The steering motor of a driving robot sits in a cradle that tilts about a pivot. Two of these parts, one on each side, set the tilt and hold it.

- Each end enters a bought rod end with an M6 right-hand female thread 12 mm deep. From the eye's centre to the mouth of that thread is 30 mm.
- The eyes' centres are 111.6 mm apart in the middle setting, and must adjust from 105.3 to 117.4 mm, to tilt the cradle 8 degrees each way.
- A thin M6 nut, 3 mm high, locks each rod end.
- Steering torque of 30 N m can push or pull one part with about 650 N.
- It is set by hand when the robot moves to another car. An eye may be unbolted to turn it.
- It is used inside cars, with some damp.
- 40 are needed a year.

Between the mouths of the two rod ends there is 111.6 − 60 = 51.6 mm. With 8.7 mm of thread in each, the strut is 69 mm long. At the longest setting the mouths are 57.4 mm apart, and 5.8 mm of thread stays engaged at each end, which is ample for 650 N. At the shortest they are 45.3 mm apart, and 11.85 mm goes in at each end, where the eye's thread is 12 mm deep. A 70 mm strut would have to go in 12.35 mm: it would bottom with the eyes 106 mm apart, 0.7 mm too far.

Each M6 thread is 18 mm long. At the shortest setting 11.85 mm is in the eye and 3 mm in the nut, so the nut never runs out of thread. Both threads are right-handed, so the length is set by half turns of an unbolted eye, 0.5 mm at a time.

The middle stays 8 mm thick. The thread is the weakest section: 650 N on 20 mm² is 32 MPa. Stainless 303 turns well and needs no coating that would wear off the threads. The ends are chamfered to start them.

CAD program (build123d, mm):

```python
"""Strut. M6 at both ends."""

import math
from build123d import *

PITCH = {3: 0.5, 4: 0.7, 5: 0.8, 6: 1, 8: 1.25, 10: 1.5}
ARC_CENTRE = (182, 539)
ARC_R = 200
PIVOT_R, PIVOT_ANGLE = 208, 40
STRUT_ANGLE = 16
STRUT_EYE_L = 30
STRUT_D, STRUT_THREAD, STRUT_IN = 8, 18, 8.5  # with 9 in, the strut would bottom in its eyes at the shortest setting
DRIVE_TILT = 12
CRADLE_PIVOT, CRADLE_NOSE = (205, -48), (147, -48)


def polar(r, degrees, centre=(0, 0)):
    return centre[0] + r * math.cos(math.radians(degrees)), centre[1] + r * math.sin(math.radians(degrees))


def at(p, y=0):
    """A point of the side view."""
    return Pos(p[0], y, p[1])


def on_arc(degrees):
    return polar(ARC_R, degrees, ARC_CENTRE)


def side_view(place):
    return place.position.X, place.position.Z


CRADLE = at(polar(PIVOT_R, PIVOT_ANGLE, ARC_CENTRE)) * Rot(0, -DRIVE_TILT, 0) * at((-CRADLE_PIVOT[0], -CRADLE_PIVOT[1]))
STRUT_TOP, STRUT_LOW = side_view(CRADLE * at(CRADLE_NOSE)), on_arc(STRUT_ANGLE)
STRUT_SPAN = math.dist(STRUT_TOP, STRUT_LOW)
STRUT_L = round(STRUT_SPAN) - 2 * (STRUT_EYE_L - STRUT_IN)


def turned(*outline, mode=Mode.ADD):
    """Revolves points (diameter, z) about z."""
    with BuildSketch(Plane.XZ, mode=Mode.PRIVATE) as section:
        Polygon(*[(d / 2, z) for d, z in outline], align=None)
    revolve(section.sketch, Axis.Z, mode=mode)


c = PITCH[6] * 0.7
with BuildPart() as strut:
    turned((0, 0), (6 - 2 * c, 0), (6, c), (6, STRUT_THREAD), (STRUT_D, STRUT_THREAD), (STRUT_D, STRUT_L - STRUT_THREAD), (6, STRUT_L - STRUT_THREAD), (6, STRUT_L - c), (6 - 2 * c, STRUT_L), (0, STRUT_L))

result = strut.part
```
